A robot's tool face is turned by this shaft, which takes up to 12 N m from a bevel gear at right angles to it. That gear has 16 straight teeth of module 2, and the ratio is 1:1. From the crossing point of the axes, two angular contact bearings of 15 × 32 × 9 mm begin at 22 and 42 mm, with a 0.5 mm shim before the first and a spacer between them. The tool flange's hub follows from 51 to 71 mm; it has a 14.98 mm bore and a 5 mm wide keyway, and must be drawn on and held from its outer end. The gear room is 35 mm across. The shaft runs in grease and reverses often. Bevel teeth can be milled here, but not ground. We need 1,000 a year.

Equal speeds call for 16 teeth of module 2 here too. Their full tip diameter would be about 34.1 mm, so the blank is cut back to 32.8 mm to turn freely in the 35 mm room. The face is 7.5 mm wide.

Teeth and shaft are one piece, turned from 16MnCr5. The teeth are milled, case-hardened and lapped with the mating gear. The seats are ground.

A 20 mm shoulder at 21.5 mm backs the shim and the first bearing's inner ring. From there one 15 mm diameter carries both bearings and the hub, so it is ground in one pass. A grinding wheel cannot reach into a sharp corner at the shoulder: it leaves a radius of some 0.2 mm, and the shim, whose bore is 15 mm too, would ride up on it. So the corner has an undercut 2 mm wide and 0.2 mm deep in the seat, and 0.1 mm deep in the shoulder. The shim lies over it and can sit up to 0.2 mm off centre, which does no harm, as it is clamped between flat faces. The first bearing keeps 7.5 of its 9 mm on the seat. At 12 N m, even the 12 mm that the keyway leaves see only about 35 MPa in torsion.

A keyway 3 mm deep takes a 5 × 5 × 16 key. It bears on 11 × 2 mm in the hub: 1,600 N gives 73 MPa. The shaft ends at 70.7 mm, 0.3 mm inside the hub, so a washer under an M5 screw pulls on the hub and not on the shaft.

The part in CadQuery (millimetres):

```python
"""Flange spindle."""

import math
import cadquery as cq

SIDES = (1, -1)
LEAD_IN = 0.5
MITRE_PLAY = 0.08  # of the lapped bevel pairs on their apexes; the shims close it to 0.02
GEAR_SHIM = 0.5  # behind each bevel gear; its thickness is picked at assembly to set the mesh
MODULE, TEETH = 2, 16
BEVEL_FACE, MITRE_OD = 7.5, 32.8
SPINDLE_END = 70.7
SPINDLE_SHOULDER = 22 - GEAR_SHIM
SPINDLE_RELIEF = [(16.4, SPINDLE_SHOULDER), (15, SPINDLE_SHOULDER - 0.1), (14.6, SPINDLE_SHOULDER - 0.1),
                  (14.6, SPINDLE_SHOULDER + 1.25), (15, SPINDLE_SHOULDER + 2)]  # where the grinding wheel runs out, in shoulder and seat
SPINDLE_SHANK = [(MITRE_OD, 17.5), (20, 19), (20, SPINDLE_SHOULDER - 0.3), (19.4, SPINDLE_SHOULDER), *SPINDLE_RELIEF,
                 (15, SPINDLE_END - LEAD_IN), (15 - 2 * LEAD_IN, SPINDLE_END), (0, SPINDLE_END)]
SPINDLE_KEY = (5, 16, 4.5)
SPINDLE_KEY_Z = 61

# Cone distance, and the pitch, root and tip cones' half angles in radians; stub teeth.
far = MODULE * math.hypot(TEETH, TEETH) / 2
pitch = math.pi / 4
root = pitch - math.atan(MODULE / far)
top = pitch + math.atan(0.75 * MODULE / far)


def polar(r, angle):
    return r * math.cos(angle), r * math.sin(angle)


def tip_corner(distance):
    """(diameter, z) from the apex, where the tip cone ends at this distance along the pitch cone."""
    along = distance / math.cos(top - pitch)
    return round(2 * along * math.sin(top), 2), round(along * math.cos(top), 2)


def bevel_flank(steps=8):
    """One side of the tooth gap that lies on +x, root to tip, where the spherical involute cuts the plane z = 1."""
    base = math.asin(math.sin(pitch) * math.cos(math.radians(20)))

    def involute(a):
        if a <= base:
            return 0
        return math.acos(math.cos(a) / math.cos(base)) / math.sin(base) - math.acos(math.tan(base) / math.tan(a))

    half = (math.pi / 2 + MITRE_PLAY / 2 / MODULE) / TEETH - involute(pitch)
    cones = [root + (top - root) * 1.05 * k / steps for k in range(steps + 1)]
    return [polar(math.tan(a), half + involute(a)) for a in cones]


def gap(distance):
    """The outline of a tooth gap, square to the pitch cone at this distance from the apex."""
    middle = cq.Vector(math.sin(pitch), 0, math.cos(pitch))

    def on_ray(x, y):
        ray = cq.Vector(x, y, 1)
        return ray * (distance / ray.dot(middle))

    left, right = ([on_ray(x, s * y) for x, y in bevel_flank()] for s in SIDES)
    clear = on_ray(math.tan(top + 0.03), 0)
    return cq.Wire.assembleEdges([
        cq.Edge.makeSpline(left),
        cq.Edge.makeLine(left[-1], clear),
        cq.Edge.makeLine(clear, right[-1]),
        cq.Edge.makeSpline(right[::-1]),
        cq.Edge.makeLine(right[0], left[0]),
    ])


def spun(profile):
    """The solid that an outline (diameter, z) sweeps round z."""
    return (
        cq.Workplane("XZ")
        .polyline([(d / 2, z) for d, z in profile])
        .close()
        .revolve(360, (0, 0), (0, 1))
    )


# turned blank
toe, (d, z) = tip_corner(far - BEVEL_FACE), tip_corner(far)
spindle = spun([(0, toe[1]), toe, (MITRE_OD, round(z * MITRE_OD / d, 2)), *SPINDLE_SHANK])

# keyway
width, length, floor = SPINDLE_KEY
keyway = (
    cq.Workplane("YZ", origin=(7.7, 0, SPINDLE_KEY_Z))
    .slot2D(length, width, 90)
    .extrude(floor - 7.7)
)
spindle = spindle.cut(keyway)

# M5 end thread, 14 deep, with its pilot hole
thread = spun([(0, 0), (5, 0), (5, -14), (4.2, -14), (4.2, -15.6), (0, -15.6 - 0.3 * 4.2)])
spindle = spindle.cut(thread.translate((0, 0, SPINDLE_END)))

# straight bevel teeth whose apex is the origin; a tooth stands on +x
tool = cq.Solid.makeLoft([gap(far - BEVEL_FACE - 2), gap(far + 3)], True)
for k in range(TEETH):
    angle = (k + 0.5) * 360 / TEETH
    spindle = spindle.cut(cq.Workplane(obj=tool.rotate(cq.Vector(0, 0, 0), cq.Vector(0, 0, 1), angle)))

result = spindle
```
